Each of the six elevons on an unmanned aircraft is moved by a servo crank, through a rod to a horn. Design the rod's body.

Crank and horn both have a 25 mm arm, and their pins are 260 mm apart. At each end goes a bought M5 rod end with a male thread; its shank ends 33 mm from the centre of its eye, and it is locked by a 4.7 mm nut that needs a flat face to bear on. The length must be adjustable at assembly.

The servo gives 17 N m and peaks at 34 N m, either way, so the rod is pushed as hard as it is pulled: 1,500 N at most, with both arms 25° off square. It leaves the wing through a slot 14 mm wide, in rain and dust. With 20 aircraft a year we need 120.

Pushing decides the diameter, because a slender rod buckles long before it is crushed. Over 260 mm between pins, an 8 mm aluminium bar buckles at π² × 69,000 × 201 / 260² = 2.0 kN, which is 1.35 times the peak. A 6 mm bar would give way at 0.64 kN. At 8 mm the rod also keeps 3 mm a side in the slot.

The body is 218 mm long, so each end face lies 21 mm from its eye. That leaves room for the lock nut and puts 12 mm of the rod end's thread into the bar. The M5 holes are 14 mm deep, and the last 2 mm allow for adjustment.

At the tapped ends 31 mm² of metal remain around the thread: 1,500 / 31 = 48 MPa, low for 6061-T6.

The part is bar sawn to length and tapped at both ends. The square-sawn faces seat the nuts.

The model, in CadQuery:

```python
"""Elevon pushrod."""

import cadquery as cq

ELEVON_ROD = 260
ROD_END = 21
PUSHROD_D = 8

centres = ELEVON_ROD

length = centres - 2 * ROD_END

result = (
    cq.Workplane("XY")
    .circle(PUSHROD_D / 2)
    .extrude(length)
    .cut(cq.Workplane("XY").circle(5 / 2).extrude(14))
    .cut(cq.Workplane("XY", origin=(0, 0, length)).circle(5 / 2).extrude(-14))
)
```
